- A pad that fixes a robot's flat sole under its foot plate. Each foot uses two of these, with a separate pad at the heel.
- Both plates are smooth acrylic of the same outline. Origin on the foot's centre line, y back: between y -30 and 6 mm the foot is at least 40 mm wide.
- Keep clear: a 7 mm screw hole and a row of slots, all between y -17 and -10 mm, and another 7 mm hole centred at y 17.4 mm.
- Tabs in the slots may stand 0.2 mm below the foot plate.
- Load: the robot's 3.6 N, pressing and dragging sideways.
- Pupils fit it without liquid glue, and a broken sole must come off again.
- 8,000 a year.

Double-sided foam tape sticks the sole on without liquid glue and can be peeled off when the sole breaks. At 1 mm thick it bridges the tabs that stand 0.2 mm proud, so the sole still lies flat.

The screw hole and slots split the foot into a front and a middle zone. One pad size serves both: 38 x 9 mm, centred at y -25 and y 1. The front pad ends 3.5 mm before the keep-clear band and the middle one starts 6.5 mm behind it. The 38 mm length stays about 1 mm inside the foot's edge at its narrowest.

Two pads give about 680 mm² a foot. A sideways drag of half the weight, 1.8 N, is then under 0.003 MPa. The corners are rounded to 1 mm. A simple die cuts the pads from strip.

CAD program (build123d, mm):

```python
"""Sole tape. The origin is the middle of the pad's underside, not the foot's origin; x runs across the foot and y back."""

from build123d import *

TAPE_T = 1
SOLE_TAPE = (38, 9)
size = SOLE_TAPE

with BuildPart() as pad:
    with BuildSketch():
        RectangleRounded(*size, 1)
    extrude(amount=TAPE_T)

result = pad.part
```
